- Seals the flat joint between a plastic lead-outlet cap and a milled aluminium pad on a servo motor, to IP65.
- Positions are measured back from the pad's front edge and sideways from its centreline.
- Cap underside: 7 to 41 mm back, 35.6 mm wide, both rear corners cut off by 8 mm.
- The cap is hollow: it presses on the gasket with a 2.2 mm rim, four screw bosses and two ribs. In front the rim is open, 16 mm wide, for the leads' rubber grommet, which presses on the gasket between the ribs, 17.4 to 19.4 mm back.
- The pad's side edges are rounded: its flat is 35.7 mm wide at 7 mm back and 34.3 mm at 33 mm back.
- Opening for the wires: 13 mm long, 16 mm wide, corners R3, centred 31 mm back. It must stay clear.
- Four M3 screws at 19 and 31 mm back, ±13.2 mm sideways. They pass through and end in blind threads.
- Tightened, the cap stands 1.0 mm above the pad.
- Splashing water and oil mist on a warm motor.
- 20,000 a year.

Both faces are flat, so a flat gasket will do, cut from nitrile sheet on a steel-rule die. Nitrile stands oil as well as water.

I take 1.2 mm sheet. Closed to 1.0 mm it is squeezed by 17 %, which takes up a moulded cap's slight unevenness without a high screw load.

The outline follows the cap's underside, so no rubber edge sticks out. The opening matches the 13 x 16 mm passage. Screw holes are 3.1 mm, close round the M3 threads, so the screws also place the gasket.

About 3 mm of rubber remains between each hole and the outside edge, 3.6 mm between hole and opening, and 3.5 mm behind the opening. The rubber therefore runs unbroken all round. The sealing land is narrower: the cap's rim is 2.2 mm wide, and at the sides only 1.6 mm of it lies on the pad's flat at the narrowest, still more than the sheet's thickness. Across the gap in front the rim seals nothing; there the grommet must press on the gasket. Nothing in the gasket limits the squeeze, so the screws need a set torque.

The model, in CadQuery:

```python
"""Cap gasket."""

import cadquery as cq

WINDOW = (-31, 13, 16, 3)  # middle, length, width, corner
GASKET_T = 1.2
GASKET_HOLE = 3.1
CAP_FRONT = -7
CAP_REAR = -41
CAP_W = 35.6
CAP_CORNER = 8
CAP_SCREW_X = (-19, -31)
CAP_SCREW_Y = 13.2

CAP_SCREWS = [(x, side * CAP_SCREW_Y) for x in CAP_SCREW_X for side in (-1, 1)]

half = CAP_W / 2
cap_plan = [
    (CAP_FRONT, -half),
    (CAP_FRONT, half),
    (CAP_REAR + CAP_CORNER, half),
    (CAP_REAR, half - CAP_CORNER),
    (CAP_REAR, CAP_CORNER - half),
    (CAP_REAR + CAP_CORNER, -half),
]

middle, length, width, corner = WINDOW
window = (
    cq.Workplane("XY")
    .center(middle, 0)
    .rect(length, width)
    .extrude(GASKET_T)
    .edges("|Z")
    .fillet(corner)
)
screw_holes = (
    cq.Workplane("XY")
    .pushPoints(CAP_SCREWS)
    .circle(GASKET_HOLE / 2)
    .extrude(GASKET_T)
)

gasket = (
    cq.Workplane("XY")
    .polyline(cap_plan)
    .close()
    .extrude(GASKET_T)
    .edges("|Z and (not >X)")
    .fillet(1)
    .edges("|Z and >X")
    .fillet(0.6)
    .cut(window)
    .cut(screw_holes)
)

result = gasket
```
